- Need: a tread for a driven AGV wheel on indoor floors that are dusty and sometimes wet. It must not be able to go flat.
- Rim: aluminium, 38 mm wide; z = 0 is its middle. It is 105 mm across at both faces and grows by 1 degree toward the middle, where a rib 5 mm wide stands at 107 mm.
- A cover flange, 104 mm across, lies on each rim face and is 3.5 mm thick. The tyre may not touch it.
- The axle's centre is 65 mm above the floor, unladen.
- Fork plates stand at z = 39.5 and -36.5.
- Load 600 N; drive and braking 9 N m, which is 138 N at the floor, both ways; speed up to 400 rpm, which is 2.7 m/s.
- Yearly need: 10,000.

A solid tyre can't go flat. I use natural rubber, about 12 mm thick over the rim, and cure it on the primed metal, so it can't creep round. The bond hardly works: 9 N m at 52.5 mm radius is 171 N on some 120 cm2. The rim's rib also keys the tyre sideways.

The tread is crowned. It falls from 64.8 mm radius in the middle to 61.6 at the shoulders, so the wheel runs on its middle and turns easily on the spot. Two grooves, 1.5 wide and 1.5 deep, run round it. Each shoulder has 24 bent grooves that open at the side wall, so water and dirt can leave.

The body sits 3 mm toward the front and surrounds the front flange with 0.5 mm of air. Tread segments and two side plates form the mould, so the bent grooves release outward; their walls taper by 5 degrees. Fine seams and vent whiskers stay on the surface.

CAD program (CadQuery, mm):

```python
"""Tyre."""

import math
import cadquery as cq

TYRE_R, TYRE_MID = 65, 3
SHOULDER_R, SHOULDER_H = 61.6, 18.3
WALL_BULGE = (59.3, 19.7)
BEAD_R, BEAD_H, BEAD_RIDGE_W, BEAD_RIDGE_H = 55.5, 20.2, 1, 0.35
SEAM_W, SEAM_H = 0.6, 0.2
SHOULDER_SEAM_AT, SHOULDER_SEAM_TOP = 61.1, 19  # where the mould's side plates meet its tread segments
RING_GROOVE_AT, RING_GROOVE_W, RING_GROOVE_DEPTH = 4.3, 1.5, 1.5
SIPES, SIPE_START = 24, 1.5
SIPE_OUTLINE = [(0.8, 9.6), (-0.8, 6.9), (-10.2, 11.8), (-13.8, 19.5), (-11.4, 19.5), (-7.6, 14)]  # along the tread, across it
SIPE_FLOOR = [(62.9, 6), (62, 13), (60.6, 20)]
SIPE_CORNER, SIPE_DRAFT = 1.3, 5
PIPS, PIP_START, PIP_AT, PIP_D, PIP_H = 12, 15, 54, 1.9, 0.7
WHISKERS, WHISKER_AT, WHISKER_D, WHISKER_TOP = 48, 59.8, 0.9, 20.8  # left by the mould's vents
DIMPLES, DIMPLE_START, DIMPLE_AT, DIMPLE_D, DIMPLE_DEPTH = 6, 30, -1.9, 2.4, 0.4  # in the centre rib
RIM_R, RIM_HALF, RIM_DRAFT = 52.5, 19, 1
RIM_RIB_W, RIM_RIB_R = 5, 53.5  # keys the tyre


def tan(degrees):
    return math.tan(math.radians(degrees))


def mirrored(points):
    """The lower half of a profile (r, z) from its upper half."""
    return [(r, -z) for r, z in reversed(points)]


def rim_outside():
    """The rim's cast outside, from its front face to the middle plane."""
    rib_foot = RIM_RIB_W / 2 + 0.5
    return [(RIM_R, RIM_HALF), (RIM_R + (RIM_HALF - rib_foot) * tan(RIM_DRAFT), rib_foot), (RIM_RIB_R, RIM_RIB_W / 2)]


def tyre_blank():
    """The tyre's body of revolution, with its two ring grooves, beads and the mould's seams."""
    crown_r = TYRE_R - SEAM_H
    seat = [(r, z - TYRE_MID) for r, z in rim_outside() + mirrored(rim_outside())]
    ridge_out, ridge_mid = BEAD_R + BEAD_RIDGE_W, BEAD_R + BEAD_RIDGE_W / 2
    outline = (
        cq.Workplane("XY")
        .moveTo(BEAD_R, -BEAD_H)
        .threePointArc((ridge_mid, -BEAD_H - BEAD_RIDGE_H), (ridge_out, -BEAD_H))
        .threePointArc((WALL_BULGE[0], -WALL_BULGE[1]), (SHOULDER_R, -SHOULDER_H))
        .threePointArc((crown_r, 0), (SHOULDER_R, SHOULDER_H))
        .threePointArc(WALL_BULGE, (ridge_out, BEAD_H))
        .threePointArc((ridge_mid, BEAD_H + BEAD_RIDGE_H), (BEAD_R, BEAD_H))
        .polyline([(RIM_R, BEAD_H), *seat[:-1], (RIM_R, -BEAD_H)], includeCurrent=True)
        .close()
        .val()
    )
    profile = (
        cq.Sketch()
        .face(outline)
        .push([(crown_r, 0)])
        .rect(2 * SEAM_H, SEAM_W)
        .push([(SHOULDER_SEAM_AT, 0)])
        .rect(SEAM_W, 2 * SHOULDER_SEAM_TOP)
        .push([(crown_r, RING_GROOVE_AT), (crown_r, -RING_GROOVE_AT)])
        .slot(2 * RING_GROOVE_DEPTH + 0.4 - RING_GROOVE_W, RING_GROOVE_W, mode="s")
        .reset()
        .clean()
    )
    return cq.Workplane("XZ", origin=(0, 0, TYRE_MID)).placeSketch(profile).revolve(360, (0, 0, 0), (0, 1, 0))


def sipe():
    """What one bent groove of the front shoulder takes out; it grows shallower toward the side wall."""
    depth = TYRE_R - WHISKER_AT + 0.3
    outline = cq.Wire.makePolygon([cq.Vector(TYRE_R, y, z) for y, z in SIPE_OUTLINE], close=True)
    outline = outline.fillet(SIPE_CORNER, [v for v in outline.Vertices() if v.Z < SHOULDER_H])
    bottom = outline.offset2D(-depth * tan(SIPE_DRAFT), "intersection")[0].translate(cq.Vector(-depth, 0, 0))
    core = (
        cq.Workplane("XZ")
        .moveTo(*SIPE_FLOOR[0])
        .threePointArc(SIPE_FLOOR[1], SIPE_FLOOR[2])
        .lineTo(0, SIPE_FLOOR[-1][1])
        .lineTo(0, SIPE_FLOOR[0][1])
        .close()
        .revolve(360, (0, 0, 0), (0, 1, 0))
    )
    return cq.Workplane(obj=cq.Solid.makeLoft([outline, bottom], True)).cut(core)


def make_tyre():
    tyre, front = tyre_blank(), sipe()
    rear = front.mirror("XY")
    for groove in (front.val(), rear.val()):
        tyre = tyre.cut(
            cq.Workplane("XY", origin=(0, 0, TYRE_MID))
            .polarArray(0, SIPE_START, 360, SIPES)
            .eachpoint(lambda loc: groove.moved(loc), True)
        )

    dimple = cq.Solid.makeCylinder(DIMPLE_D / 2, 2 * DIMPLE_DEPTH, cq.Vector(0, 0, 0), cq.Vector(1, 0, 0))
    tyre = tyre.cut(
        cq.Workplane("XY", origin=(0, 0, TYRE_MID + DIMPLE_AT))
        .polarArray(TYRE_R - SEAM_H - DIMPLE_DEPTH, DIMPLE_START, 360, DIMPLES)
        .eachpoint(lambda loc: dimple.moved(loc), True)
    )

    pip = cq.Solid.makeCone(PIP_D / 2, PIP_D / 2 - 0.3, PIP_H)
    for side in (1, -1):
        middle = cq.Workplane(cq.Plane((0, 0, TYRE_MID), (1, 0, 0), (0, 0, side)))
        pips = (
            middle.workplane(offset=BEAD_H)
            .polarArray(PIP_AT, PIP_START, 360, PIPS)
            .eachpoint(lambda loc: pip.moved(loc), True)
        )
        whiskers = (
            middle.workplane(offset=SHOULDER_H)
            .polarArray(WHISKER_AT, 180 / WHISKERS, 360, WHISKERS)
            .circle(WHISKER_D / 2)
            .extrude(WHISKER_TOP - SHOULDER_H)
        )
        tyre = tyre.union(pips).union(whiskers)
    return tyre


result = make_tyre()
```
